Three blue LEDs surround a camera lens and must light a 20.5 mm circle of wells about 90 mm in front of them, centred on the camera's axis. Please design the one optical part that gathers and aims their light.

The LEDs sit 9.7 mm from the axis, at −30°, 90° and 210°, with all angles counted anticlockwise as seen from the wells. The camera lens, 12.5 mm across, passes through the middle. The part rests in a round seat, 27.2 mm across, on a shoulder 5 mm in front of the LED board; the LEDs need 3.5 mm of that. Beyond the shoulder the bore is 25.2 mm, and a flat glass filter begins 1.5 mm further on. A 3 mm round pocket at 0°, centred 14.2 mm from the axis, can fix the part's angle.

We need 1,000 a year.

Three loose lenses would each need a seat and aiming, so one ring carries all three. It is 27 mm across with a 13 mm hole for the camera lens, and 1.5 mm thick, which leaves the LEDs their 3.5 mm.

Each dome has a radius of 3 mm and stands 1.2 mm high, 0.3 mm short of the filter. Its focal length is about 3 / 0.585 = 5.1 mm, roughly the distance to the LED.

The domes sit 9.2 mm from the axis, 0.5 mm inside their LEDs. That tilts each beam by 0.5 / 5.1, or about 8.7 mm over 89 mm, so the three meet near the middle of the wells. A 2.8 mm key holds the angle.

Clear polycarbonate is injection-moulded. The LED side is flat and serves as the parting face, so the domes' polished cavities all lie in one mould half. The gate goes on the key, outside the light.

CAD program (CadQuery, mm):

```python
"""Lamp lens. A ring round the camera's lens, with a dome over each LED and a key.

z = 0 is the flat LED side, 3.5 mm in front of the LED board; z points to the wells.
"""

import cadquery as cq

LED_RING, LED_ANGLES, LED_AIM = 9.7, (-30, 90, 210), 0.5  # each dome lies so far inside its LED, which aims the beam at the array
LAMP_LENS = (27, 7, 1.5)
LENS_KEY = (14.2, 3)
DOME = (3, 1.2)

(d, wall, thick), (r, height) = LAMP_LENS, DOME

ring = cq.Workplane("XY").circle(d / 2).circle(d / 2 - wall).extrude(thick)
key = cq.Workplane("XY").center(LENS_KEY[0], 0).circle((LENS_KEY[1] - 0.2) / 2).extrude(thick)

above = cq.Workplane("XY", origin=(0, 0, thick)).circle(d / 2).extrude(r)
domes = (
    cq.Workplane("XY", origin=(0, 0, thick + height - r))
    .polarArray(LED_RING - LED_AIM, LED_ANGLES[0], 360, len(LED_ANGLES))
    .sphere(r)
    .intersect(above)
)

result = ring.union(key).union(domes)
```
